Beside each telescopic arm of a take-out robot, the standing end of an upright cable chain needs a support that rides on the arm's slide. With z = 0 on the slide and x = 0 at the chain's back, the chain is 38 wide and 28 deep, starts at z = 123 and has two M4 threads at z = 135, 18 mm apart; the same screws also hold a 5 mm steel arm, 38 wide, against the support's far side. A foot block on the slide, x = 3 to 45, 43.8 wide and 24 high, has M4 threads in both sides at x = 10 and 38, z = 12. Five air tubes and a sensor lead must come in from behind at about z = 50, the chain's other end moves at 2.5 m/s, and 800 supports are needed a year.

The chain is light but jerks at every stroke, so the post must be stiff without being heavy. A channel of 3 mm S235 does it: laser-cut, bent twice, drilled in a jig and powder coated.

It is 50 wide outside and 44 inside. Bare, that fits over the foot block with 0.1 mm a side, and leaves the chain 3 mm on either side as a guide. A powder coat of 0.06 to 0.1 mm on each face would all but fill the gap at the block, so the flanges must be masked inside up to z = 25, and bent no closer than 44 there. The web's inner face is x = 0, so with the arm up the chain lies flat on it from its end up to the post's top at z = 276. With the arm right down the chain's bend begins at z = 176, and the chain leaves the web there.

The flanges are 45 deep at the bottom, where they take two screws on each side and where bending is greatest. Above z = 110 they taper to 14.

A window 30 wide, from z = 35 to 100, lets tubes and lead through the web below the chain. Two clearance holes at z = 135 pass the M4 screws through steel arm and web into the chain.

The model, in build123d:

```python
"""Chain post. A channel that holds the foot of the arm's chain; x = 0 is the inside of its web."""

import math
from build123d import *

UP = (0, 0, 1)
RIGHT = (1, 0, 0)
LEFT = (-1, 0, 0)
BACK = (0, 1, 0)
BOTH = (-1, 1)
CUT = Mode.SUBTRACT
CLEAR = {3: 3.4, 4: 4.5, 5: 5.5, 6: 6.6, 8: 9.0}
SINK_D = {4: 8, 5: 10, 6: 11, 8: 15}
ARM_CHAIN = (77, 28, 38, 25, 508, 37)
CHAIN_SCREW_IN = 12
CHAIN_SCREW_HALF = 9
ARM_BEND_Z = 631
POST_T = 3
POST_W = 50
POST_H = 276
POST_BLOCK, POST_BLOCK_H, POST_SIDE_SCREWS = (3, 45), 24, (10, 38)
POST_SCREW_Z = ARM_BEND_Z - ARM_CHAIN[4] + CHAIN_SCREW_IN


def about(half):
    return (-half, half)


def rectangle(u, v, r=0):
    return [(u[0], v[0], r), (u[1], v[0], r), (u[1], v[1], r), (u[0], v[1], r)]


def rods(points, way, d, length, mode=Mode.ADD):
    with Locations(*[Plane(p, z_dir=way) for p in points]):
        Cylinder(d / 2, length, align=(Align.CENTER, Align.CENTER, Align.MIN), mode=mode)


def drill(points, way, d, depth):
    rods(points, way, d, depth, CUT)


def clear(points, way, size, depth, sink=0):
    """Clearance holes for screws, counterbored by sink."""
    drill(points, way, CLEAR[size], depth)
    if sink:
        drill(points, way, SINK_D[size], sink)


def outline(corners, plane=Plane.XY):
    """A sketch through corners (u, v) or (u, v, radius)."""
    points, marks = [Vector(c[0], c[1]) for c in corners], []
    for k, (corner, p) in enumerate(zip(corners, points)):
        r = corner[2] if len(corner) > 2 else 0
        back, on = (points[k - 1] - p).normalized(), (points[(k + 1) % len(points)] - p).normalized()
        half = math.radians(back.get_angle(on)) / 2
        leg = r / math.tan(half)
        marks.append((p + back * leg, p + (back + on).normalized() * (r / math.sin(half) - r), p + on * leg) if r else (p,))
    with BuildSketch(plane) as sketch:
        with BuildLine():
            for mark, following in zip(marks, marks[1:] + marks[:1]):
                if len(mark) == 3:
                    ThreePointArc(*mark)
                if (mark[-1] - following[0]).length > 1e-6:
                    Line(mark[-1], following[0])
        make_face()
    return sketch.sketch


def prism(axis, corners, span, mode=Mode.ADD):
    """An outline extruded along X (corners in y, z), Y (x, z) or Z (x, y)."""
    plane, way = {"X": (Plane.YZ.offset(span[0]), RIGHT), "Y": (Plane.XZ.offset(-span[0]), BACK), "Z": (Plane.XY.offset(span[0]), UP)}[axis]
    extrude(outline(corners, plane), span[1] - span[0], dir=way, mode=mode)


def offset_path(path, by):
    """The path moved sideways, to its left."""
    points = [Vector(p) for p in path]
    normals = [Vector(0, 0, 1).cross((b - a).normalized()) for a, b in zip(points, points[1:])]
    pairs = zip(normals[:1] + normals, normals + normals[-1:])
    return [tuple(p + (m + n) * (by / (1 + m.dot(n))))[:2] for p, (m, n) in zip(points, pairs)]


def bent(path, t, r):
    """The section of sheet that lies to the left of a path, bent to the inside radius r."""
    other, points = offset_path(path, t), [Vector(p) for p in path]
    left = [None, *((b - a).cross(c - b).Z > 0 for a, b, c in zip(points, points[1:], points[2:])), None]
    radii = [(0, 0) if turn is None else (r + t, r) if turn else (r, r + t) for turn in left]
    return [(*p, q[0]) for p, q in zip(path, radii)] + [(*p, q[1]) for p, q in zip(other, radii)][::-1]


w, t, depth = POST_W / 2, POST_T, POST_BLOCK[1]
with BuildPart() as post:
    prism("Z", bent([(depth, w), (-t, w), (-t, -w), (depth, -w)], t, t), (0, POST_H))
    prism("Y", [(depth, 110), (depth, POST_H), (14, POST_H)], about(w), CUT)
    prism("X", rectangle(about(w - 2 * t - 4), (35, 100), 5), (-t, 0), CUT)  # the tubes pass here
    clear([(x, -w, POST_BLOCK_H / 2) for x in POST_SIDE_SCREWS], BACK, 4, POST_W)
    clear([(0, j * CHAIN_SCREW_HALF, POST_SCREW_Z) for j in BOTH], LEFT, 4, t)

result = post.part
```
